Crop spray must not slop out of a drone's 15 L tank in flight. The tank's filler has a screw cap, and this request is for the seal inside it.

The neck ends in a flat rim between 48 and 53.4 mm across. The cap's flat inner face lies above it, in a round recess of 53.8 mm. A boss in the middle of the cap, 28 mm across, reaches 2 mm down. The cap is tightened by hand and comes off at every refill, many times a day, often with wet gloves, and the seal must then stay in the cap without glue. The tank is vented, so only the liquid's own weight and splashing press on the seal. It has to stand water and common crop chemicals. We need 300 a year, plus spares, and want no tooling for it.

With so little pressure a flat ring is enough, and it can be cut from sheet. I use EPDM, 1.5 mm thick, for its resistance to water and most crop chemicals. Spray oils and the petroleum solvents in some concentrates do swell it, and these are common too, so in EPDM the seal misses that need. For such mixes it must change to FKM sheet, with the same thickness and diameters. Until then the cap and seal must be rinsed after such a mix, and a seal that has swollen replaced from the spares. A laser cuts EPDM; FKM gives off poisonous fumes under a laser, so a knife plotter or water jet cuts that. Either way 300 a year need neither mould nor die.

The ring is 54.4 mm outside, 0.6 mm more than the cap's recess. It has to be pressed in, and that grip keeps it in the cap when the cap comes off. Inside it measures 47.4 mm. It therefore covers the whole rim, with 0.3 mm to spare at the inner edge, and stays well clear of the cap's boss.

Tightened by hand, it should squeeze from 1.5 to about 1.25 mm. That takes up small unevenness in the plastic rim.

The model, in build123d:

```python
"""Filler seal."""

from build123d import *

FILLER_D = 56
NECK_LIP = 4
CAP_CORE = 1.1
SEAL_T = 1.5
SEAL_GRIP = 0.3


def tube(d, wall, length):
    with BuildSketch() as ring:
        Circle(d / 2)
        Circle(d / 2 - wall, mode=Mode.SUBTRACT)
    extrude(ring.sketch, length)


d = FILLER_D

with BuildPart() as seal:
    tube(d - 2 * (CAP_CORE - SEAL_GRIP), NECK_LIP - CAP_CORE + 2 * SEAL_GRIP, SEAL_T)

result = seal.part
```
